The coil of a 24 V contactor is wound on this part, which then slides over the centre leg of an E-shaped core.
- Datum: the leg's axis; z from the front of the core's yoke.
- Centre leg 16 (x) by 20 mm (y). Outer legs begin at y ±18.5, and the pole faces lie at z 29.5.
- Room sideways: x −15.6 to 17.8.
- Winding: 780 turns of 0.4 mm copper wire, up to 80 °C.
- Its ends go to two 1 mm pins at x 15.8, y ±5.5, which are knurled where they sit in this part, and soldered to a board at z 35.
- Two return springs, 4.4 mm inside, stand at x ±13, y 0, z 29, and press with up to 3.6 N each.
- Four stops, 3 mm square, at x ±12.3, y ±11, hold the coil down at z 29.
- Flame-retardant insulation.
- Quantity: 60,000 a year.

Copper space decides this part, so the plastic is kept thin. The tube's wall is about 1.2 mm and the flanges 1.3 mm at their thickest. That leaves a groove 26.4 mm long and 5.8 mm deep, 153 mm². The wire's copper takes 780 × 0.126 = 98 mm², a fill of 64 %.

It is injection moulded in glass-filled, flame-retardant PBT, which stays stiff beside an 80 °C winding and takes up little water. The bore is 16.7 x 20.7 mm at both ends and tapers to the middle, so it can be drawn from both sides and still clears the leg.

The flanges end at y ±18, 0.5 mm short of the outer legs. The front one runs on to x 17.5 to carry two bosses, with holes 3.5 mm deep and 0.01 mm under the pins' size. Beside each boss a 1 mm slot lets the wire's end out of the groove. Two pegs, 4.1 mm across and 2 mm high, centre the return springs.

The model, in build123d:

```python
"""Bobbin. The front of the core's yoke, the brief's z 0, is at z 15 here."""

from build123d import *

DRAFT = 0.5
STACK = 16
CENTRE_LEG = 20
YOKE = 6
CORE_BACK = 9
BOBBIN_Z, BOBBIN_FLANGE, TUBE_X, TUBE_Y, COIL_BUILD = (CORE_BACK + YOKE, 44), 1.2, STACK / 2 + 1.5, CENTRE_LEG / 2 + 1.5, 5.8
COIL_PIN_X = 15.8
COIL_PIN_Y = 5.5
COIL_PIN_Z = 43.5
COIL_PIN_D = 1
PIN_BOSS_TOP = 47
LEAD_Y = 8
RETURN_X = 13
CUT, KEEP = Mode.SUBTRACT, Mode.INTERSECT
END_VIEW = Plane.XZ


def drafted(sketch, start, end, mode, angle, plane):
    """Extrudes a sketch that has its full size at start, and narrows towards end."""
    neutral = plane.offset(start)
    with BuildPart() as body:
        extrude(neutral * sketch, end - start, dir=plane.z_dir)
        if angle:
            sides = [face for face in body.faces() if abs(face.normal_at().dot(plane.z_dir)) < 0.5]
            draft(sides, neutral, angle if end > start else -angle)
    add(body.part, mode=mode)


def prism(outline, start, end, mode=Mode.ADD, angle=DRAFT, plane=Plane.XY, corner=0):
    with BuildSketch() as shape:
        with BuildLine():
            Polyline(outline, close=True)
        make_face()
        if corner:
            fillet(shape.vertices(), corner)
    drafted(shape.sketch, start, end, mode, angle, plane)


def block(x0, x1, y0, y1, start, end, mode=Mode.ADD, angle=DRAFT, plane=Plane.XY, corner=0):
    prism([(x0, y0), (x1, y0), (x1, y1), (x0, y1)], start, end, mode, angle, plane, corner)


def post(x, y, d, start, end, mode=Mode.ADD, angle=DRAFT, plane=Plane.XY):
    with BuildSketch() as shape:
        with Locations((x, y)):
            Circle(d / 2)
    drafted(shape.sketch, start, end, mode, angle, plane)


(rear, front), x, y = BOBBIN_Z, TUBE_X + COIL_BUILD, TUBE_Y + COIL_BUILD + 0.7
with BuildPart() as bobbin:
    for side in (-1, 1):
        block(-TUBE_X, TUBE_X, rear, front, 0, side * TUBE_Y, plane=END_VIEW)
        block(-x, x, rear - 1, rear + BOBBIN_FLANGE + 0.1, 0, side * y, plane=END_VIEW)
        block(-x, x + 2.2, front - BOBBIN_FLANGE - 0.1, front + 1, 0, side * y, plane=END_VIEW)
    block(-20, 20, -20, 20, rear, front, KEEP, 0)
    for end in BOBBIN_Z:
        block(-STACK / 2 - 0.35, STACK / 2 + 0.35, -CENTRE_LEG / 2 - 0.35, CENTRE_LEG / 2 + 0.35, end, (rear + front) / 2, CUT)
    for side in (-1, 1):
        post(side * RETURN_X, 0, 4.1, front, front + 2)
        post(COIL_PIN_X, side * COIL_PIN_Y, 3, front, PIN_BOSS_TOP)
        post(COIL_PIN_X, side * COIL_PIN_Y, COIL_PIN_D - 0.01, PIN_BOSS_TOP, COIL_PIN_Z, CUT, 0)
        block(TUBE_X, x + 3, side * LEAD_Y - 0.5, side * LEAD_Y + 0.5, front, front - 2, CUT, 0)  # passes the wire's end

result = bobbin.part
```
